In a folding stove, a door's side flange turns against the wall of a fuel tray. Design the pivot that joins the two sheets. Distances run outward from the wall's outer face.

1. Tray wall: 0.5 mm thick, from 0 to −0.5 mm, with a 3.2 mm hole. The pivot must be fast in it.
2. Door flange: 0.5 mm thick, from 0.2 to 0.7 mm, with a 4.0 mm hole. It turns freely through 90° and must be able to spring 0.25 mm further out.
3. Worst load: 115 N sideways from the flange, when a user forces the door.
4. Fuel is stored behind the wall, so the pivot may stand at most 1 mm inside it.
5. It goes in from outside; tools reach both ends.
6. Used outdoors and put away damp, without oil.
7. Needed: 800,000 a year, at low cost.

One sheet must be gripped and the other left free, so a plain rivet drawn tight over both will not do. This one has a shoulder, 3.9 mm across and 0.95 mm long: 0.2 mm gap, 0.5 mm flange and 0.25 mm for the flange to spring. The 6 mm head overlaps the flange's hole by 1 mm all round.

The 3.2 mm tail passes through the wall and is rolled over to 4.8 mm, which clamps the wall against the shoulder. The roll stands 0.5 mm inside. A 2.4 mm bore leaves the tail 0.4 mm thick, thin enough to roll. Its section is 3.5 mm², so 115 N gives a mean shear of 33 MPa.

Brass C260 is soft enough for the rolling and does not rust in the joint. At this volume the rivet is headed from wire in two blows and pierced.

The part in FreeCAD (millimetres):

```python
"""Rivet. Origin: the face of the shoulder, which lies on the tray's wall; the rolled tail lies toward -z."""

import FreeCAD as App
import Part
from FreeCAD import Vector

T = 0.5  # sheet thickness
SIDE_GAP = 0.2  # between door flange and tray wall
DOOR_HOLE, TRAY_HOLE = 4, 3.2  # the door turns on the rivet's shoulder, and the rivet's tail is fast in the tray
BORE = 2.4
HEAD_D, HEAD_H, HEAD_R = 6, 0.5, 0.4
ROLL_D, ROLL_H, ROLL_R = 4.8, 0.5, 0.4
JOURNAL = DOOR_HOLE - 0.1  # the shoulder's diameter
END_PLAY = 0.25  # under the head: room for the flange to spring outward
JOURNAL_L = SIDE_GAP + T + END_PLAY


def edges_at(shape, z):
    return [e for e in shape.Edges if all(abs(v.Z - z) < 1e-6 for v in e.Vertexes)]


top, bottom = JOURNAL_L + HEAD_H, -T - ROLL_H
profile = [(BORE / 2, bottom), (ROLL_D / 2, bottom), (ROLL_D / 2, -T), (TRAY_HOLE / 2, -T),
           (TRAY_HOLE / 2, 0), (JOURNAL / 2, 0), (JOURNAL / 2, JOURNAL_L), (HEAD_D / 2, JOURNAL_L),
           (HEAD_D / 2, top), (BORE / 2, top)]
points = [Vector(x, 0, z) for x, z in profile]
face = Part.Face(Part.makePolygon(points + points[:1]))
rivet = face.revolve(Vector(0, 0, 0), Vector(0, 0, 1), 360)
rivet = rivet.makeFillet(ROLL_R, edges_at(rivet, bottom))
rivet = rivet.makeFillet(HEAD_R, edges_at(rivet, top))

result = rivet
Part.show(result)
```
